An unused window in a cabinet's front is filled by a loose plate, and this part holds that plate flush from behind. Datum: centre of the window, on the inner face of the 1.5 mm front sheet.

The window is 205 × 27; the filler plate is 204 × 26 × 1.5 and is fixed to this part before mounting. Three M4 screws come from outside at x = -70, 0 and 70, 18 above centre. Another unit behind the same front has its top edge 18 below centre. Above, there is free space for 80 mm. The only load is a finger pressing on the plate. We need 30 a year.

Since the filler is as thick as the front sheet, a flat strip behind both brings their faces level. The strip is laser cut from 1.5 mm DC01 steel, 215 × 42, so it overlaps the window by 5 at each end.

It is not centred on the window. Its middle sits 5 higher, which puts the lower edge 16 below centre: 2.5 of overlap, and 2 clear of the unit below. Centred, it would reach 21 down and hit that unit. The upper edge, at 26, leaves room round the three screws.

A 1.5 sheet holds only two M4 threads, so three 5.4 holes take press nuts. The filler is spot welded on, and both are powder coated together.

The part in CadQuery (millimetres):

```python
"""Blanking strip."""

import cadquery as cq

PRESS_NUT = {2.5: (4.2, 6.3, 1.5), 3: (4.2, 6.3, 1.5), 4: (5.4, 7.9, 2)}  # shank, body, height
SHEET = 1.5
WINDOW_SCREW_PITCH, WINDOW_SCREW_RISE = 70, 18
STRIP, STRIP_RISE = (215, 42), 5

blank_screws = [(k * WINDOW_SCREW_PITCH, WINDOW_SCREW_RISE) for k in (-1, 0, 1)]

strip = (
    cq.Workplane("XY")
    .center(0, STRIP_RISE)
    .rect(*STRIP)
    .extrude(-SHEET)
    .edges("|Z")
    .fillet(2)
    .faces(">Z")
    .workplane(origin=(0, 0, 0))
    .pushPoints(blank_screws)
    .hole(PRESS_NUT[4][0])
)

result = strip
```
